The squeegee of a scrubbing robot hangs from a flat carrier plate, 6 mm thick. Two of these parts stand on that plate, 80 mm apart, and take the links and the lifting actuator. 600 a year.

Datum: on the plate's top, below the link pivots; distances in mm, to the back and up.
- Link pivots: M10 shoulder screws from the outer side, at (0, 34) and (0, 94).
- Actuator: a pin 10 thick crosses both parts at (36, 24).
- The plate reaches 30 ahead of the datum.
- Loads on each part, if the squeegee hooks on something: 1,000 N lengthwise at the lower pivot, and 500 N the other way at the upper one. The actuator adds up to 500 N at its pin.
- Dirty water and detergent.

Three pivots in one plane call for a flat plate on edge, welded along its foot. It is laser cut from S235, its pivot holes are tapped in a jig, and it is powder coated after welding.

The M10 threads set the thickness: 10 mm gives them a length equal to their diameter, without nuts on the inside, where the actuator moves. Strength isn't the limit. The pin's 500 N on 10 x 10 mm is 5 MPa, and the two link forces nearly cancel at the foot: 1,000 x 34 − 500 x 94 = −13 N m.

The outline wraps the holes. It is 34 mm wide at the top, 18 mm above the upper pivot, and slopes out to a foot of 68 mm that takes in the actuator's eye and gives a long weld. The eye is cut at 10.3 mm, so the pin slides in by hand. The same piece serves left and right.

CAD program (CadQuery, mm):

```python
"""Carrier ear."""

import math
import cadquery as cq

CARRIER_T = 6
PIN_D = 10
CHEEK_T = 10
TRAIL_LINK, TRAIL_SLOPE, TRAIL_PIVOT_Y, TRAIL_PIVOT_ZS = 150, 13.5, 470, (150, 210)
TRAIL_DROP = TRAIL_LINK * math.sin(math.radians(TRAIL_SLOPE))
EAR_Y = TRAIL_PIVOT_Y + TRAIL_LINK * math.cos(math.radians(TRAIL_SLOPE))
TRAIL_RAM = ((464, 262), (652, 105))
BLADE_H = 70
SPINE_T = 5
SPINE_TOP = BLADE_H + SPINE_T

foot = SPINE_TOP + CARRIER_T
low, high = (z - TRAIL_DROP - foot for z in TRAIL_PIVOT_ZS)
eye = (TRAIL_RAM[1][0] - EAR_Y, TRAIL_RAM[1][1] - foot)

result = (
    cq.Workplane("XY")
    .polyline([(-14, 0), (eye[0] + 18, 0), (eye[0] + 18, eye[1] + 14), (14, high + 18), (-20, high + 18)])
    .close()
    .extrude(CHEEK_T)
    .edges("|Z and (not <Y)")
    .fillet(14)
    .faces(">Z")
    .workplane(origin=(0, 0, 0))
    .pushPoints([(0, low), (0, high)])
    .hole(10)
    .pushPoints([eye])
    .hole(PIN_D + 0.3)
)
```
